- Holds a speed dial inside a mixer's grip and keeps what falls in at the dial away from the wiring.
- Datum: dial axis; z = 0 on the two handle bosses that carry the piece from the front. Their 2.9 mm screws are at (14, -21.5) and (7, 22).
- Dial: 30 mm diameter, 6 mm thick, centred at z = -5.5. A recess in its front face, 25 mm wide and 4 mm deep, clears the potentiometer's nut and bush.
- Potentiometer: 12 mm square body on the front side, with an M8 bush 4.5 mm long, pointing back, and a nut 2 mm thick. It must not turn.
- The grip's wall has a window 26 mm wide, x = -16 to -4, z = 0.1 to -9, through which the thumb reaches the dial.
- Wet plaster and dust come in at that window; mains wiring lies all round.
- Make 30,000 a year.

Dirt will get in at the window, so the piece should lead it out again. I mould a cup in flame-retardant PA6-GF30, open toward the window.

Its floor is a 2 mm plate, which leaves the 4.5 mm bush enough thread for the nut. Two ears take the screws. A wall, 1.5 mm thick at its root, surrounds the dial with 0.6 mm of room and reaches z = -10, past the dial's back face.

The cup is cut off at x = -8.3, just inside the grip's wall. From there the floor runs on as a spout, 25.7 mm wide, through the 26 mm window to x = -13, so water and grit drain outside.

On the other side two low ribs stand 12.3 mm apart and hold the potentiometer's square body against turning. Everything draws along one axis, so the mould needs no slides.

CAD program (FreeCAD, mm):

```python
"""Wheel housing."""

import math

import FreeCAD as App
import Part
from FreeCAD import Vector

PLAY = 0.3
DRAFT = 0.6
SMALL_HOLE = 3.2
SMALL_BOSS_D = 6.2
DECK_T = 2
DECK_WALL = 1.5
DECK_EARS = [(135, 20.5), (128, 64)]
SPOUT = (108, 112.7)
WHEEL_AT = (121, 42)
WHEEL_D = 30
WHEEL_T = 6
WHEEL_WINDOW = 26
POT_D = 12
POT_BUSH = (8, 4.5)

UP = Vector(0, 0, 1)
DOWN = Vector(0, 0, -1)


def tan(degrees):
    return math.tan(math.radians(degrees))


def deck(d, screws, origin):
    """A plate with an ear for each screw."""
    spots = [(x - origin[0], y - origin[1]) for x, y in screws]
    plate = Part.makeCylinder(d / 2, DECK_T, Vector(0, 0, 0), DOWN)
    ear_d = SMALL_BOSS_D + 0.8
    ears = []
    holes = []
    for x, y in spots:
        arm = Part.makeBox(math.hypot(x, y), ear_d, DECK_T, Vector(0, -ear_d / 2, -DECK_T))
        arm.rotate(Vector(0, 0, 0), UP, math.degrees(math.atan2(y, x)))
        ears += [arm, Part.makeCylinder(ear_d / 2, DECK_T, Vector(x, y, 0), DOWN)]
        holes.append(Part.makeCylinder(SMALL_HOLE / 2, DECK_T, Vector(x, y, 0), DOWN))
    return plate.multiFuse(ears).cut(holes)


room = WHEEL_D + 1.2
outer = room / 2 + DECK_WALL
bottom = -2 * DECK_T - WHEEL_T
lean = (-DECK_T - bottom) * tan(1)
spout_x = SPOUT[1] - WHEEL_AT[0]

profile = Part.makePolygon([
    Vector(-room / 2, 0, -DECK_T),
    Vector(-outer, 0, -DECK_T),
    Vector(-outer + lean, 0, bottom),
    Vector(-room / 2 - lean, 0, bottom),
    Vector(-room / 2, 0, -DECK_T),
])
wall = Part.Face(profile).revolve(Vector(0, 0, 0), UP, 360)
beyond = Part.makeBox(room, 2 * room, 2 * room, Vector(spout_x - room, -room, -room))
lip_l = SPOUT[1] - SPOUT[0]
lip_w = WHEEL_WINDOW - PLAY
lip = Part.makeBox(2 * lip_l, lip_w, DECK_T, Vector(spout_x - lip_l, -lip_w / 2, -DECK_T))

# keep the potentiometer from turning
rib_y = (POT_D + DECK_WALL + PLAY) / 2
more = 2 * 2 * tan(DRAFT)
rib_x = (8 + more) / 2
rib_t = (DECK_WALL + more) / 2
rib = Part.makeWedge(
    -rib_x, 0, -rib_t, -DECK_WALL / 2, -8 / 2,
    rib_x, 2, rib_t, DECK_WALL / 2, 8 / 2,
)
rib.rotate(Vector(0, 0, 0), Vector(1, 0, 0), 90)
ribs = [rib.translated(Vector(0, y, 0)) for y in (-rib_y, rib_y)]
bush = Part.makeCylinder(POT_BUSH[0] / 2 + 0.1, DECK_T, Vector(0, 0, 0), DOWN)

housing = (
    deck(2 * outer, DECK_EARS, WHEEL_AT)
    .fuse(wall)
    .cut(beyond)
    .multiFuse([lip] + ribs)
    .cut(bush)
    .removeSplitter()
)

result = housing
Part.show(result)
```
